We need the front layer of a crosscut sled's fence, the face that boards are held against. 500 a year.

Measure from the blade's line and the deck's top.
- Behind it is glued a 27 mm plywood pack, 600 long (300 each side) and 74 high, its top left corner, as seen from behind, rounded 4.
- Two 6 x 40 beech dowels come through the pack at 200 left and right, 37 up, and stand 13.2 out of it.
- On top lies a 45 mm wide track, flush with the fence's front and with the pack's back. Four 3 mm wood screws hold it, 13.5 behind the front, at 40 and 260 each side. They enter 22.2 deep.
- The blade cuts 3 wide and stands up to 40 above the deck.

Lifting the sled by one end bends the fence over the blade with 5 Nm; allow all of it on this layer. Indoor use, changing humidity.

The track is 45 mm wide and the pack takes 27, so this layer is 18 mm: a stock plywood thickness, routed to the pack's outline. Plywood moves little with humidity and glues well to the pack.

The blade slot is 3 mm wide and 41 high with a round end, 1 mm above the blade. That leaves 33 mm of wood across it. With all 5 Nm on this layer the stress is 6 x 5000/(18 x 33²) = 1.5 MPa, which is low for plywood.

The dowel holes are 6.1 mm wide and enter from the back, 13.5 deep. They stop 4.5 mm short of the front, so the face that boards touch stays unbroken. The track screws get 2.1 mm pilots, 20 deep; the screw points cut the last 2 mm themselves, for grip.

The model, in CadQuery:

```python
"""Fence face."""

from math import radians, tan
import cadquery as cq

PILOT = {3: 2.1, 3.5: 2.5}
KERF, KERF_H = 3, 41  # for work up to 40 thick; thicker work is turned over and cut twice
FENCE_L, FENCE_H, FENCE_R = 600, 74, 4
LAYER_T, BACK_T = 18, 9
DOWEL_L = 40
DOWEL_HOLE = 6.1
LAYER_DOWELS = ((-200, FENCE_H / 2), (200, FENCE_H / 2))  # these keep the fence's layers flush
FACE_DOWEL_DEPTH = DOWEL_L - LAYER_T - BACK_T + 0.5
FLOOR = 3
SLOT_X = 13.5
TRACK_SCREW, TRACK_SCREW_L = 3, 25
TRACK_PILOT = TRACK_SCREW_L - FLOOR - 2  # the screw's point goes on beyond it
TRACK_SCREW_Y = (-260, -40, 40, 260)


def blind_hole(d, depth):
    """A drilled hole with its point, down from the origin."""
    return (
        cq.Workplane("XZ")
        .polyline([(0, 0), (0, -depth - d / 2 * tan(radians(31))), (d / 2, -depth), (d / 2, 0)])
        .close()
        .revolve(360, (0, 0, 0), (0, 1, 0))
    )


thickness = LAYER_T
radius = FENCE_R
layer_dowels = FACE_DOWEL_DEPTH

strip = (
    cq.Workplane("YZ")
    .rect(FENCE_L, FENCE_H, centered=(True, False))
    .extrude(thickness)
    .edges("|X")
    .edges(">Z and <Y")
    .fillet(radius)
)
kerf = cq.Workplane("YZ").slot2D(2 * KERF_H, KERF, 90).extrude(thickness)  # round end
strip = strip.cut(kerf)

strip = (
    strip.copyWorkplane(cq.Workplane("YZ", origin=(thickness, 0, 0)))
    .pushPoints(LAYER_DOWELS)
    .hole(DOWEL_HOLE, layer_dowels)
)

track_hole = blind_hole(PILOT[TRACK_SCREW], TRACK_PILOT)
for y in TRACK_SCREW_Y:
    strip = strip.cut(track_hole.translate((SLOT_X, y, FENCE_H)))

result = strip
```
